- Carries the striker's cord in the middle of a wind chime's rim.
- Datum: the rim's centre, in its plane.
- Rim: 2 mm steel wire, 28 mm centre-line radius. The bar is soldered to it.
- Four wire wraps sit on the rim, 90° apart, and reach 2.4 mm inside its centre line.
- Cord: 0.9 mm braided nylon, tied on and swinging every way. It must stay on the axis, or the striker will sit nearer to one tube.
- Load: 5.3 N straight down on the cord.
- Tubes hang from 24 mm below the rim.
- Porch air, copper look; 20,000 needed a year.

The cord must not wander, so a plain bar won't do. The wire makes one closed turn in the middle, hanging 4.8 mm below the rim's plane to its centre line, with a bore of about 3.2 mm. Its two legs pass side by side with 0.1 mm between them, and the 0.9 mm cord can't work out.

At each end the leg turns through a 2.4 mm radius and follows the inside of the rim for 8 mm. That gives solder a lap to fill, where a butted end would give only a point. The turn also takes the bar past the wrap that stands on the same bearing.

The wire is 1.6 mm, low-carbon steel. Taken as a simple beam of 52 mm, it bends at about 170 MPa under 5.3 N (5.3 × 52 / 4 / 0.402). It yields at about 11 N, so a hard jerk could still bend it. It is formed in one piece, copper-plated, and lacquered once soldered.

CAD program (OpenSCAD, mm):

```openscad
// Cross bar.

$fn = 96;

PLAY = 0.03;
RIM_WIRE = 2;
RIM_R = 28;
BAR_WIRE = 1.6;
BAR_BEND = 2.4;
BAR_EYE_PITCH = 1.7;  // a closed turn holds the centre cord in the middle
BAR_LAP = 8;  // each end is soldered along the inside of the rim

lap_r = RIM_R - (RIM_WIRE + BAR_WIRE) / 2 - PLAY;
aside = BAR_EYE_PITCH / 2;
lean = asin((aside + BAR_BEND) / (lap_r - BAR_BEND));
lap = BAR_LAP / lap_r * 180 / PI;
straight = (aside + BAR_BEND) / tan(lean);
eye_r = norm([aside, 2 * BAR_BEND]) / 2;

d = BAR_WIRE;
eps = 0.01;

module section() {
    circle(d = d, $fn = 48);
}

// wire bent about the origin, its start reaching eps into the piece before it
module bend(r, from, to) {
    over = eps / r * 180 / PI;
    rotate(from - over)
        rotate_extrude(angle = to - from + over)
            translate([r, 0])
                section();
}

// from the bottom of the eye to the end of the lap
module half_bar() {
    // half of the eye, leaning from the middle out to the straight
    translate([0, aside / 2, -BAR_BEND])
        rotate([atan2(-2 * BAR_BEND, -aside), 0, 0])
            bend(eye_r, 90, 270);

    translate([-eps, aside, 0])
        rotate([0, 90, 0])
            linear_extrude(height = straight + eps)
                section();

    // the turn onto the rim
    translate([straight, aside + BAR_BEND, 0])
        bend(BAR_BEND, -90, lean);

    // the lap along the rim
    bend(lap_r, lean, lean + lap, $fn = 360);
}

// A closed eye hanging in the middle, and at each end a turn onto the rim.
module cross_bar() {
    for (turn = [0, 180])
        rotate(turn)
            half_bar();
}

cross_bar();
```
